A drone's tail boom is an aluminium tube, 22 mm outside with a wall of only 0.6 mm, and an M4 screw clamps it crosswise 32.5 mm from its front end. This filler sits inside, keeps the tube from being crushed by the screw's 600 N or so, and also holds a 3 × 8 mm steel peg, 62.5 mm from the same end, which has to stand 2 mm out of the tube on the screw head's side. Two 2 mm leads must run past it, one on each side of the screw, to a connector that fills the first 10 mm of the tube; 60 are needed each year.

Only two places need filling, under the screw and round the peg, so the piece is two discs on a common web. The front disc is 16 mm long and has a 4.5 mm hole for the screw. The rear one is 10 mm long. The 4 mm web between them keeps the two holes in line and saves weight.

The discs are 20.6 mm across, which leaves 0.1 mm for glue in the 20.8 mm tube. The peg's hole stops 5 mm above the axis, so an 8 mm peg reaches 13 mm and stands 2 mm proud of the tube's 11 mm radius.

The leads pass 5.5 mm holes, 6.3 mm either side of the axis, with 1.3 mm of material left beside the screw. Crossing holes and an open middle suit sintering. It is built in PA12, on its end, so that the discs come out round.

CAD program (build123d, mm):

```python
"""Boom spacer. Fills the boom where its peg stands and where its screw clamps it.

x runs forward on the boom's axis, with the boom's front end at x = -303.5; z points to the screw's head.
"""

from build123d import *

CUT = Mode.SUBTRACT
FAR = 1200  # beyond any piece
BOND = 0.1  # glue line
LEAD_IN = 0.4
M4_CLEAR = 4.5
BOOM = (22, 0.6)
BOOM_SCREW_X = -336
BOOM_PEG_X = -366
BOOM_PEG = (3, 8)
BOOM_PEG_FOOT = 5
SPACER_ENDS, SPACER_WEB, SPACER_WAYS = (10, 16), 4, (6.3, 5.5)  # ways for the leads: y, diameter


def about(middle, width):
    return middle - width / 2, middle + width / 2


ALL = about(0, 2 * FAR)


def block(xs, ys, zs, corner=0, mode=Mode.ADD):
    """A box between limits, its upright edges rounded by corner."""
    box = Solid.make_box(xs[1] - xs[0], ys[1] - ys[0], zs[1] - zs[0], Plane((xs[0], ys[0], zs[0])))
    add(box.fillet(corner, box.edges().filter_by(Axis.Z)) if corner else box, mode=mode)


def axis_of(*place):
    """The ends of the line that the one pair among x, y and z gives."""
    return [Vector(*(v[k] if isinstance(v, tuple) else v for v in place)) for k in (0, 1)]


def boss(d, x, y, z, mode=Mode.ADD):
    """A cylinder along the coordinate that is a pair."""
    start, end = axis_of(x, y, z)
    add(Solid.make_cylinder(d / 2, (end - start).length, Plane(start, z_dir=end - start)), mode=mode)


def bore(d, x, y, z, lead_in=0):
    """A hole along the coordinate that is a pair, chamfered where it starts."""
    boss(d, x, y, z, CUT)
    if lead_in:
        start, end = axis_of(x, y, z)
        add(Solid.make_cone(d / 2 + lead_in, d / 2, lead_in, Plane(start, z_dir=end - start)), mode=CUT)


rear, front = (about(x, length) for x, length in zip((BOOM_PEG_X, BOOM_SCREW_X), SPACER_ENDS))
with BuildPart() as spacer:
    boss(BOOM[0] - 2 * BOOM[1] - 2 * BOND, (rear[0], front[1]), 0, 0)
    chamfer(spacer.edges().filter_by(GeomType.CIRCLE), LEAD_IN)
    bore(M4_CLEAR, BOOM_SCREW_X, 0, ALL)
    bore(BOOM_PEG[0] + BOND, BOOM_PEG_X, 0, (BOOM_PEG_FOOT, FAR))
    with Locations(Rot(0, 0, 0), Rot(180, 0, 0)):
        block((rear[1], front[0]), (SPACER_WEB / 2, FAR), ALL, mode=CUT)
        bore(SPACER_WAYS[1], ALL, SPACER_WAYS[0], 0)

result = spacer.part
```
